- Closes the open end of an underwater vehicle's plastic tail cone. Two are needed each year.
- Datum: the end face of the metal spar's plug, which has a central M12 thread 12 mm deep.
- The cone's end face lies 32 mm aft of the datum and is 200 mm across. Its central opening is 91 mm square.
- In strong sun the cone grows up to 4 mm aft along the spar. The cap must not resist this.
- The screw's head must not stand out behind, where lines could catch it.
- Seawater to 6,000 m, with water on all sides; −2 to 35 °C in air. No load beyond flow and handling.

The cap has to cover an opening in a part that moves, while being fixed to one that does not. It is therefore held on the spar alone.

Acetal is turned from bar: it does not corrode, and a solid piece needs no strength against the depth. An 88 mm neck passes into the 91 mm opening. The 135 mm flange covers that square's 129 mm diagonal. The neck is 37 mm long, which puts the flange 5 mm behind the cone's end and leaves 1 mm after the cone has grown 4 mm.

The flange is 8 mm thick. A recess 58 mm across and 20 mm deep sinks the M12 head and a large washer. The 25 mm floor below it takes the clamping force, through a 14 mm hole. At 6,000 m cold and pressure shrink this floor by about 0.15 mm, which can slacken the screw, so the screw goes in with thread lock.

CAD program (build123d, mm):

```python
"""Tail cap."""

from build123d import *

LENGTH = 6500
TAIL_X = 6487
SPAR_D = 90
SPAR_END = 6443
PLUG_T = 12
TAIL_CAP_D = 135
TAIL_CAP_RECESS = (58, 20)
TAIL_CAP_GAP = 5  # under its flange: the cone grows along the spar in the sun


def outline(points, plane=Plane.XY):
    """A face through these corners; a third number reaches its corner by an arc of that radius."""
    with BuildSketch(plane) as sketch:
        with BuildLine():
            for a, b in zip(points, points[1:] + points[:1]):
                if len(b) > 2:
                    RadiusArc(a[:2], b[:2], b[2])
                else:
                    Line(a[:2], b)
        make_face()
    return sketch.sketch


def turned(points):
    """Adds the solid of revolution of these (radius, z) corners to the part being built."""
    revolve(outline(points, Plane.XZ), Axis.Z)


TAIL_CAP_L, TAIL_CAP_NECK = LENGTH - SPAR_END - PLUG_T, TAIL_X - SPAR_END - PLUG_T + TAIL_CAP_GAP
TAIL_CAP_FLOOR = TAIL_CAP_L - TAIL_CAP_RECESS[1]
TAIL_CAP_PROFILE = [(7, 0), (SPAR_D / 2 - 2, 0), (SPAR_D / 2 - 1, 1), (SPAR_D / 2 - 1, TAIL_CAP_NECK), (TAIL_CAP_D / 2, TAIL_CAP_NECK), (TAIL_CAP_D / 2, TAIL_CAP_L - 2), (TAIL_CAP_D / 2 - 2, TAIL_CAP_L),
                    (TAIL_CAP_RECESS[0] / 2 + 1, TAIL_CAP_L), (TAIL_CAP_RECESS[0] / 2, TAIL_CAP_L - 1), (TAIL_CAP_RECESS[0] / 2, TAIL_CAP_FLOOR), (7, TAIL_CAP_FLOOR)]

with BuildPart() as cap:
    turned(TAIL_CAP_PROFILE)

result = cap.part
```
